- Job: carries a robot joint's torque from its reducer to the next link, and houses the motor shaft's front bearing.
- Datum: the reducer's output face, z = 0, positive toward the next link; angles from the link's dowel.
- Reducer: pilot bore 64; twelve M4 threads, 10 deep, on a 77 circle, the first at 0°.
- Bearing 30 x 42 x 7 from z = -6 to 1, with a wave washer that works at 2 mm behind it.
- Link: bore 104 from z = 0 to a ledge at z = 12. A 3 mm dowel stands 4 mm out of the ledge at radius 48. 24 M4 screws enter radially at z = 6, from 7.5° in steps of 15°, and end at radius 44.4.
- Cable tube: press seat 23.05, with a head 24.6 x 1 at the link's end.
- Torque: about 124 N m held, 204 peak. In one of the three joints the arm's weight also bends the seam about as hard.
- 900 a year.

Two screw patterns have to share one short disc. The radial screws come in from the rim, and the reducer's screws pass through further in.

I turn it from 7075-T6, because the radial threads are cut in the flange itself. The peak torque puts 204 / (24 x 0.052) = 163 N on each, and as much bending puts twice that on the worst one. They are 9 mm deep, and the screws use 7.5.

The disc is 12 mm thick, which fills the link's bore down to its ledge. Its 103.94 diameter leaves 0.06 of play, so it goes in by hand and the screws then draw the joint tight. The reducer's screw heads sink 4 mm into 8 mm counterbores, flush with the ledge, with 8 mm of metal under them.

A 6 mm pilot of 63.96 centres the flange in the reducer. The bearing seat is bored 9 mm deep from the pilot's end: 7 for the bearing and 2 for the washer. A 25 mm recess takes the tube's head.

The model, in CadQuery:

```python
"""Output flange large. Here z = 0 is where the joint's two axes cross: the reducer's output face is at z = -66, and the next link lies toward -z."""

import cadquery as cq

BAND_W = 7.5
BAND_LAP = 1.5  # a band reaches this far past its collar's end
LEDGE = 1  # the spigot's stop, above the collar's shoulder
SLIP = 0.04  # play of pilots
SPIGOT_PLAY = 0.06  # the radial screws draw the collar down onto the spigot
LEAD = 0.5  # lead-in chamfers
DOWEL_D, DOWEL_L = 3, 8
BEARING_W = 7
PILOT_H = 6

out, ring_w = 79, 7
bore, throat = 104, 88
screws, m, radial_screw = 24, 4, 12
output_pcd, pilot_d = 77, 64
bearing_d, wave_t, tube_d = 42, 2, 22
GEAR_SCREWS = 12  # on each of a reducer's two bolt circles
pitch, clear = 0.7, 4.5  # of an M4 screw

collar = ring_w + BAND_W - BAND_LAP
dowel_r = (bore + throat) / 4
face = collar - out  # the reducer's output face
front_bearing = face + PILOT_H - BEARING_W


def drill(wide, length, core, depth):
    """What a stepped hole takes away, from z = 0 toward -z, with the drill's tip."""
    return (
        cq.Workplane("XZ")
        .polyline([
            (0, 0.5), (wide / 2, 0.5), (wide / 2, -length), (core / 2, -length),
            (core / 2, -depth), (0, -depth - 0.3 * core),
        ])
        .close()
        .revolve(360, (0, 0, 0), (0, 1, 0))
    )


z, d, top = LEDGE - out, bore - SPIGOT_PLAY, face + PILOT_H
hole, seat = tube_d + 1, bearing_d
pilot, floor = pilot_d - SLIP, front_bearing - wave_t

# The half section through (diameter, z)
profile = [
    (hole + 2, z), (d - 2 * LEAD, z), (d, z + LEAD), (d, face),
    (pilot, face), (pilot, top - LEAD), (pilot - 2 * LEAD, top),
    (seat + 2 * LEAD, top), (seat, top - LEAD), (seat, floor),
    (hole, floor), (hole, z + 1), (hole + 2, z + 1),
]
flange = (
    cq.Workplane("XZ")
    .polyline([(diameter / 2, height) for diameter, height in profile])
    .close()
    .revolve(360, (0, 0, 0), (0, 1, 0))
)

# Screws into the reducer, their heads sunk in the spigot's end
flange = (
    flange.faces("<Z")
    .workplane(origin=(0, 0, 0))
    .polarArray(output_pcd / 2, 0, 360, GEAR_SCREWS)
    .cboreHole(clear, 2 * m, m)
)

# Half way along the spigot, 1.5 screw diameters from its end and from the collar's
thread = radial_screw - 3
radial_hole = (
    drill(m, thread, m - pitch, thread + 3 * pitch)
    .rotate((0, 0, 0), (0, 1, 0), 90)
    .translate((bore / 2, 0, (LEDGE + collar) / 2 - out))
)
for k in range(screws):
    flange = flange.cut(radial_hole.rotate((0, 0, 0), (0, 0, 1), (k + 0.5) * 360 / screws))

# Reamed dowel hole in the spigot's end
dowel_hole_d, dowel_depth = DOWEL_D + 0.03, DOWEL_L / 2 + 1.5
dowel_hole = (
    drill(dowel_hole_d, dowel_depth - 0.6, dowel_hole_d - 0.2, dowel_depth)
    .rotate((0, 0, 0), (1, 0, 0), 180)
    .translate((dowel_r, 0, z))
)
flange = flange.cut(dowel_hole)

result = flange
```
